This part is the backbone of a hand blender's foot: it joins the handle's end to the bell round the blade and keeps two shaft bearings in line. Datum: its handle end; up is toward the blade.

- Upper bush: body 16.43 mm across, entering 4.5 mm, with an 18 mm flange on the end face.
- Bush carrier: spigot of 16.48 mm, to which its knurl adds 0.2 mm, entering 9 mm from the other end, at 149 mm; its flange is 17.5 mm across.
- Bell: neck bore 17.6 mm, its edge at 134 mm, to be stopped square there and joined for life.
- Plastic housing: surrounds the first 17 mm and must hold against 100 N and 1 N m.
- Outside no more than 20 mm; as light as the seats allow.
- Boiling food and rinsing outside; no leak through the wall.
- Yearly need: 200,000.

Stock welded tube of 304, 18 x 1 mm, needs only sawing and work at its ends, and resists food and rinsing. Its 16 mm bore is opened to 16.4 mm at both ends, which leaves 0.2 mm a side to clean up and gives the two press fits true seats. They are 5.5 and 10 mm deep, 1 mm more than what enters, so both flanges stop on the end faces.

The blade end is turned to 17.5 mm over 15 mm. The bell's neck slides on with 0.1 mm of play and stops on the shoulder at 134 mm, which squares it for welding. Over the carrier's seat 0.55 mm of wall remains. The carrier's knurl is 16.68 mm across, 0.28 mm more than the seat. If the wall gave way to all of that it would stretch by 1.7%, which makes 304 yield but is far from tearing it, and the end would swell to about 17.8 mm. The bell's neck would then no longer pass, so the bell goes on before the carrier is pressed in.

For the housing there is a groove, 2 mm wide and only 0.3 mm deep, so the wall stays closed, with 0.7 mm left. Its flank carries 6 MPa at 100 N. A knurl rolled nearby, not drawn, takes the torque.

The part in CadQuery (millimetres):

```python
"""Tube. z = 0 is the coupling end. The bell's neck stops on the shoulder of the other end."""

import cadquery as cq

HEIGHT = 205
CHAMFER = 0.3
BREAK = 0.1
BELL_DEPTH = 43
NECK_BORE, NECK_PLAY = 17.6, 0.1  # ironed to size; it slides over the tube's turned end, and the shoulder squares it
TUBE_D, TUBE_WALL = 18, 1
TUBE_Z, TUBE_L = 28, 149  # height of the coupling end in the whole foot, which stands 205 high with the bell upward; and the tube's length
KEY_D = 17.4
KEY_W = 2
KEY_Z = 6.5
TUBE_SEAT_D, CARRIER_SEAT_L, BUSH_SEAT_L = 16.4, 10, 5.5  # H7, for the bush carrier and the upper bush
TUBE_BORE, TUBE_END_D = TUBE_D - 2 * TUBE_WALL, NECK_BORE - NECK_PLAY
NECK_Z = HEIGHT - BELL_DEPTH

r, bore, seat, end, shoulder = TUBE_D / 2, TUBE_BORE / 2, TUBE_SEAT_D / 2, TUBE_END_D / 2, NECK_Z - TUBE_Z
tube = (
    cq.Workplane("XZ")
    .polyline([
        (seat + BREAK, 0), (r, 0),
        (r, KEY_Z), (KEY_D / 2, KEY_Z), (KEY_D / 2, KEY_Z + KEY_W), (r, KEY_Z + KEY_W),
        (r, shoulder), (end, shoulder), (end, TUBE_L - CHAMFER), (end - BREAK, TUBE_L),
        (seat + BREAK, TUBE_L), (seat, TUBE_L - CHAMFER), (seat, TUBE_L - CARRIER_SEAT_L), (bore, TUBE_L - CARRIER_SEAT_L),
        (bore, BUSH_SEAT_L), (seat, BUSH_SEAT_L), (seat, CHAMFER),
    ])
    .close()
    .revolve(360, (0, 0, 0), (0, 1, 0))
)

result = tube
```
